- Trim ring round the lens of a small toy camera. It gives the lens a finished look and keeps the glass off the ground when the camera lands nose down.
- Datum, mm: the camera case's flat front, z 0, forward positive, on the lens axis.
- Lens barrel: 5.0 across, ending at z 1.5.
- Glass dome in front of it: 3.27 across at z 1.5, crest at z 2.35. The view must stay open.
- Case front: about 12 across, slightly rounded at its edge.
- Finger of the case above the ring: 8 wide, reaching forward to z 9.5, its underside 5.65 above the lens axis.
- The barrel has 0.05 play all round in the case's hole.
- Fitted once the case is closed, by hand, from the front. The barrel is the only thing to hold on to.
- 50,000 a year.

With only the barrel to hold on to, the ring is glued there. Its bore is 5.08 mm, which leaves 0.04 mm all round for the glue. A chamfer at the back guides it on.

The bore ends in a shoulder at z 1.5 that meets the barrel's end and sets the depth. In front of that a 3.5 mm opening leaves the dome 0.115 mm all round, then flares to 4.7 mm to keep the view open. A 3.3 mm opening would leave only 0.015 mm: the ring can sit 0.04 mm off centre in its glue, and would then bear on the glass.

The ring is 2.6 mm deep, so its rim stands 0.25 mm ahead of the glass and touches the ground first. At 10.8 mm across it stays within the case's front and passes under the finger with 0.25 mm to spare. The play in the glue and in the case's hole adds up to 0.09 mm; at 11.2 mm across only 0.05 mm would be left for it, and the ring could foul the finger by 0.04 mm. Its outside curves back from the rim to the case.

It is moulded in silver-coloured ABS and needs no plating. Every surface opens forward or back, so a two-part mould does.

CAD program (build123d, mm):

```python
"""Camera bezel."""

from functools import cache
from build123d import *

BEZEL_RADIUS, BEZEL_DEPTH, BARREL, GLASS, GLUE_LINE = 5.4, 2.6, 5, 3.5, 0.04


@cache
def make_camera_bezel():
    """Back at z = 0; glued on the lens barrel."""
    with BuildPart() as bezel:
        with BuildSketch(Plane.XZ):
            with BuildLine():
                Polyline((GLASS / 2 + 1.1, BEZEL_DEPTH), (GLASS / 2 + 0.6, BEZEL_DEPTH), (GLASS / 2, BEZEL_DEPTH - 0.5), (GLASS / 2, 1.5), (BARREL / 2 + GLUE_LINE, 1.5), (BARREL / 2 + GLUE_LINE, 0.3),
                         (BARREL / 2 + 0.25, 0), (BEZEL_RADIUS, 0), (BEZEL_RADIUS - 0.05, 0.6))
                RadiusArc((BEZEL_RADIUS - 0.05, 0.6), (GLASS / 2 + 1.1, BEZEL_DEPTH), -3.4)
            make_face()
        revolve(axis=Axis.Z)
    return bezel.part


result = make_camera_bezel()
```
